Weather cover for the left shoulder drive of a powered suit. Heights run outward from the drive's mounting face; angles from straight down toward the back.

The drive is 80 mm across at most and ends at 52. There, three M2.5 screws at 37.5 mm radius (90, 210, 330°) may pass 2 mm of plate into threads. A board above it carries connectors up to 62.2, with latches on their plugs up to 63.4, and 4 mm leads lie in loops over the board, beside the plugs.

The mount, 84 mm across, fills 0 to −6; a 30 mm arm with 12 mm blends leaves it at 90°. Another part turns beyond −7. A gasket, 77.8 to 84 mm across and 2 thick, lies on the mount and wants 1.5.

Fit two sockets on the outer end: M16 × 1.5 with a flat, 21 mm flange inside, 19 mm nut outside, 3 mm wall. Their plugs are 20 mm across.

Rain and knocks; 40 a year.

The cover is a can of 84 mm with a 1.3 mm wall, which clears the drive by 0.7 mm. Its inside ends at 66.7. That is 4.5 mm over the connectors but only 3.3 mm over the latches, so the 4 mm leads must stay beside the plugs, where their loops have room. It is printed in PA12: posts, bosses and a stepped skirt in one piece, with no mould for a single hand at 40 a year.

The skirt widens to 88 mm, reaches round the mount to −6 and sheds water past the joint. A land inside it, at 1.5 mm, squeezes the gasket. A 44 mm notch lets out the mount's arm with its blends.

Three posts stand on the drive's end. Their M2.5 heads sit deep in 5 mm wells, on 3 mm floors, and are reached from outside. The 2.9 mm holes in these floors open inside the gasket: rain that stands in a well can seep past a bare screw to the drive. So each head gets neutral-cure silicone sealant under it when the cover is screwed on, and fresh sealant whenever the cover has been off.

The sockets stand in two 26 mm bosses, 28 mm apart, so that 20 mm plugs and nuts clear each other. The D-shaped holes keep a socket from turning while its nut is tightened. Two ribs and a shallow seam run on the outside.

CAD program (CadQuery, mm):

```python
"""Shoulder shell left."""

import math
import cadquery as cq

LEFT = 1

STATOR, STACK = 62, 19
MOUNT_T = 6
MOUNT_R = 42
COIL_H = 14
END_TURN = 1.5
DRIVE_END = 44
COVER_ANGLES = (90, 210, 330)
GASKET_GAP = 1.5
POD_WALL, POD_SKIRT_D, POD_SKIRT_TOP, POD_SEAL = 1.3, 88, 4, (80.8, 84.8)  # the shell's land presses a gasket on the mount
POD_D, POD_EDGE, POD_END = 84, 6, 68  # diameter, edge radius and end
POD_POST_D, POD_POST_FLOOR, POD_RIB, POD_SEAM_Z, SEAM = 7.5, 3, (14, 2), 40, 0.4
PORT_THREAD = 16
PORT_FLAT = 14.8
PORT_BOSS = 26
PORT_ROOM = 22
PORT_WALL = 3
SHOULDER_PORTS, SHOULDER_PORT_Z = [(10, 14), (10, -14)], 76
BLOCK_W = 30
CLEARANCE = {2.5: 2.9}

bore = STATOR + 7
tube = bore + 3
bolt_r = tube / 2 + 1.5
drive_end = DRIVE_END + max(0, STACK + 2 * END_TURN - COIL_H)  # a long stack moves the drive's rear outward


def circle_of(r, angles):
    return [(r * math.cos(math.radians(angle)), r * math.sin(math.radians(angle))) for angle in angles]


def above(z):
    return cq.Workplane("XY", origin=(0, 0, z))


def revolved(profile):
    """A solid of revolution about Z from (radius, z) corners."""
    return cq.Workplane("XZ").polyline(profile).close().revolve(360, (0, 0, 0), (0, 1, 0))


def port_section(z, play=0.0):
    """The flat keeps a socket from turning while its nut is tightened from outside."""
    r, flat = PORT_THREAD / 2 + play, PORT_FLAT - PORT_THREAD / 2 + play
    half = math.sqrt(r**2 - flat**2)
    return above(z).moveTo(-half, flat).threePointArc((0, -r), (half, flat)).close()


def make_shoulder_shell(hand):
    """The black cover of an arm drive. The mount's stalk leaves its skirt through a notch."""
    shell = above(0).circle(POD_D / 2).extrude(POD_END).faces(">Z").edges().fillet(POD_EDGE)
    shell = shell.union(revolved([
        (0, -MOUNT_T),
        (POD_SKIRT_D / 2, -MOUNT_T),
        (POD_SKIRT_D / 2, POD_SKIRT_TOP),
        (POD_D / 2 - 1, POD_SKIRT_TOP + 4),
        (0, POD_SKIRT_TOP + 4),
    ]))
    seam = above(POD_SEAM_Z).circle(POD_D / 2 + 1).circle(POD_D / 2 - SEAM).extrude(2 * SEAM)
    shell = shell.cut(seam)

    # a rib down each side
    ribs = (
        above(2)
        .rect(POD_RIB[0], POD_D + 2 * POD_RIB[1])
        .extrude(POD_END - POD_EDGE - 4)
        .edges("|Z")
        .fillet(POD_RIB[1])
    )
    shell = shell.union(ribs)
    bosses = above(SHOULDER_PORT_Z - 15).pushPoints(SHOULDER_PORTS).circle(PORT_BOSS / 2).extrude(15)
    shell = shell.union(bosses)

    land, skirt = (seal / 2 for seal in POD_SEAL)
    room = (
        above(POD_SKIRT_TOP)
        .circle(POD_D / 2 - POD_WALL)
        .extrude(POD_END - POD_SKIRT_TOP - POD_WALL)
        .faces(">Z")
        .edges()
        .fillet(POD_EDGE - POD_WALL)
        .union(revolved([
            (0, -MOUNT_T),
            (skirt, -MOUNT_T),
            (skirt, GASKET_GAP),
            (land, GASKET_GAP),
            (land, POD_SKIRT_TOP),
            (0, POD_SKIRT_TOP),
        ]))
    )
    shell = shell.cut(room)

    notch = (
        above(0.3)
        .center(0, hand * MOUNT_R)
        .rect(BLOCK_W + 14, 20)
        .extrude(-(MOUNT_T + 1))
    )
    shell = shell.cut(notch)

    # Three posts that stand on the stator plate; their screws are sunk from outside, with sealant under their heads.
    points = circle_of(bolt_r, COVER_ANGLES)
    top, outside = POD_END - POD_WALL + 0.2, POD_END + 1
    floor = drive_end + POD_POST_FLOOR
    shell = shell.union(above(drive_end).pushPoints(points).circle(POD_POST_D / 2).extrude(top - drive_end))
    shell = shell.cut(above(floor).pushPoints(points).circle(5 / 2).extrude(outside - floor))
    shell = shell.cut(above(drive_end).pushPoints(points).circle(CLEARANCE[2.5] / 2).extrude(POD_POST_FLOOR))

    port_floor = SHOULDER_PORT_Z - PORT_WALL
    port = port_section(port_floor, 0.2).extrude(PORT_WALL)
    for x, y in SHOULDER_PORTS:
        shell = shell.cut(port.translate((x, y, 0)))
    return shell.cut(above(port_floor).pushPoints(SHOULDER_PORTS).circle(PORT_ROOM / 2).extrude(-14))


result = make_shoulder_shell(LEFT)
```
